- Carries one motor at the end of a quadcopter's arm.
- Datum: the rotor's axis at the height of the arm tube's axis.
- Tube: 25 mm outside, ending 36 mm from the rotor's axis.
- Motor foot: 43 mm across, with M3 threads 4 mm deep at radius 12.5 (45° and 225° from the outward arm direction) and 9.5 (135° and 315°). M3 × 6 screws with 0.5 mm washers come from below.
- The foot draws air through four 7 mm holes at radius 14, in line with and square to the arm.
- The motor's shaft, 4 mm across with a 7 mm circlip, ends 1.5 mm below the foot.
- The motor's turning bell, also 43 mm across, starts 5.6 mm above the foot.
- The motor's leads and their plug, 11.9 × 5.2 mm, pass toward the tube.
- A lower shell closes the underside at the tube's axis.
- Load: 20 N upward and 0.35 N·m about the axis.
- 8,000 a year, used outdoors.

Motor seat, tube clamp and lead passage in one piece call for moulding, and PA6-GF30 is stiff enough to hold the rotor upright.

The floor is 2.2 mm thick. With the washer, a 6 mm screw then enters the motor 3.3 mm, within its 4 mm thread. The floor is open under the four air holes. Round the motor stands a well 44.8 mm across, which leaves 0.9 mm at the side. Its rim ends 1 mm below the turning bell, except toward the arm: there the sleeve's blend stands about 6 mm up beside the bell, 1 mm clear of it.

The sleeve grips 42 mm of tube with a wall of 2.5 mm. Thrust loads its two ends with 20 × 78 / 42 = 37 N and 17 N, which is light. Four screws draw the sleeve shut on the tube and three close the ring round the motor. The half stops 0.2 mm short of the split, so that the screws squeeze the tube. A passage 14 mm wide lets the plug through.

The part in build123d (millimetres):

```python
"""Pod top. Carries the motor. The rotor's axis is z, and the arm comes from -x."""

import math
from build123d import *

def sin(degrees):
    return math.sin(math.radians(degrees))


def cos(degrees):
    return math.cos(math.radians(degrees))


def tan(degrees):
    return math.tan(math.radians(degrees))


DRAFT = 1
M3_CLEAR = 3.4
TAPPING_CLEAR = 2.4
TAPPING_SEAT = 4.6
TUBE_D = 25
CLAMP_GAP = 0.4  # between two halves that are drawn shut on a tube
LUG_Y, LUG_D, LUG_H = 16.8, 6.2, 4.5  # screw lugs
POD_R = 26.5
POD_RIM = 7
POD_FLOOR = 2.4
WELL_R = 22.4  # the motor stands in this well
SLEEVE_R = 15
SLEEVE_X = -78
POD_FLARE = ((-46, SLEEVE_R, SLEEVE_R), (-32, 17, 14.9), (-22, 20.3, 14.2), (-10, 24, 8))  # the sleeve blends into the bowl: x, half width, half height
POD_FLARE_ROOM = ((-35, 11.6, 10), (-30, 14.6, 10.3), (-22, 17.6, 10.2), (-14, 18.6, 7))
POD_LUGS, RING_SCREW_R = (-73, -48), 25
MOTOR_HOLES = tuple((r * cos(a), r * sin(a)) for r, a in ((12.5, 45), (9.5, 135), (12.5, 225), (9.5, 315)))  # pairs 25 and 19 apart
MOTOR_VENT_R, MOTOR_VENT_D = 14, 7  # four air holes in the foot


def outline(points):
    """Edges through (r, z) in the XZ plane. A third number is the radius of an arc that ends there: positive if it turns left."""
    edges = []
    for a, b in zip(points, points[1:]):
        p, q = Vector(a[0], 0, a[1]), Vector(b[0], 0, b[1])
        if len(b) == 2:
            edges.append(Edge.make_line(p, q))
        else:
            bulge = b[2] - math.copysign(math.sqrt(b[2] ** 2 - (q - p).length ** 2 / 4), b[2])
            edges.append(Edge.make_three_point_arc(p, (p + q) / 2 + Vector(q.Z - p.Z, 0, p.X - q.X).normalized() * bulge, q))
    return edges


def profile(points):
    """The closed half section of a round piece."""
    return Face(Wire(outline([*points, points[0][:2]])))


def post(x, y, d, z0, z1, draft=DRAFT):
    """A round post, d across at z0, that narrows toward z1."""
    plane = Plane((x, y, z0), z_dir=(0, 0, z1 - z0))
    if not draft:
        return Solid.make_cylinder(d / 2, abs(z1 - z0), plane)
    return Solid.make_cone(d / 2, d / 2 - abs(z1 - z0) * tan(draft), abs(z1 - z0), plane)


def rod(d, start, end):
    way = Vector(end) - Vector(start)
    return Solid.make_cylinder(d / 2, way.length, Plane(start, z_dir=way))


def block(x0, x1, y0, y1, z0, z1, draft=0):
    """A block that has these sizes at z0 and narrows toward z1."""
    lean = abs(z1 - z0) * tan(draft)
    if not draft:
        return Solid.make_box(x1 - x0, y1 - y0, abs(z1 - z0), Plane((x0, y0, min(z0, z1))))
    rims = [Wire.make_polygon([(x0 + s, y0 + s, z), (x1 - s, y0 + s, z), (x1 - s, y1 - s, z), (x0 + s, y1 - s, z)]) for s, z in ((0, z0), (lean, z1))]
    return Solid.make_loft(rims, ruled=True)


POD_SCREWS = [*((x, side * LUG_Y) for x in POD_LUGS for side in (1, -1)), *((RING_SCREW_R * cos(a), RING_SCREW_R * sin(a)) for a in (0, 120, 240))]


def flare(sections):
    return Solid.make_loft([Wire([Edge.make_ellipse(width, height, Plane.YZ.offset(x))]) for x, width, height in sections])


def pod_sleeve():
    return [rod(2 * SLEEVE_R, (SLEEVE_X - 1, 0, 0), (POD_FLARE[0][0], 0, 0)), flare(POD_FLARE)]


def pod_top_room():
    """The tube's bed, the way of the motor's leads and the holes, which open toward the split."""
    with BuildPart() as room:
        add([rod(TUBE_D, (SLEEVE_X - 5, 0, 0), (-15, 0, 0)), flare(POD_FLARE_ROOM)])
        add(post(0, 0, 2 * (WELL_R + POD_FLOOR), -SLEEVE_R, SLEEVE_R, -DRAFT / 2), mode=Mode.SUBTRACT)
        add(block(-WELL_R - 5, -15, -7, 7, -1, 8.5, 3))  # lets the motor's plug through
        add([post(x, y, TAPPING_CLEAR, -1, LUG_H, 0) for x, y in POD_SCREWS])
        add([post(0, 0, 10, -1, POD_FLOOR, 0), *(post(x, y, M3_CLEAR, -1, POD_FLOOR, 0) for x, y in MOTOR_HOLES)])
        add([post(MOTOR_VENT_R * cos(a), MOTOR_VENT_R * sin(a), MOTOR_VENT_D, -1, POD_FLOOR, 0) for a in range(0, 360, 90)])  # under the motor's air holes
    return room.part


with BuildPart() as top:
    revolve(profile([(0, 0), (POD_R, 0), (WELL_R + 1.2, POD_RIM, 11), (0, POD_RIM)]), Axis.Z)
    add(pod_sleeve())
    add([post(x, y, LUG_D, 0, LUG_H) for x, y in POD_SCREWS])
    add(block(SLEEVE_X, 40, -40, 40, CLAMP_GAP / 2, 20, DRAFT), mode=Mode.INTERSECT)
    add(post(0, 0, 2 * WELL_R, POD_FLOOR, 20, -DRAFT), mode=Mode.SUBTRACT)
    add([post(x, y, TAPPING_SEAT + 1.2 * (x > -WELL_R), LUG_H, 20, -DRAFT) for x, y in POD_SCREWS], mode=Mode.SUBTRACT)
    add(pod_top_room(), mode=Mode.SUBTRACT)

result = top.part
```
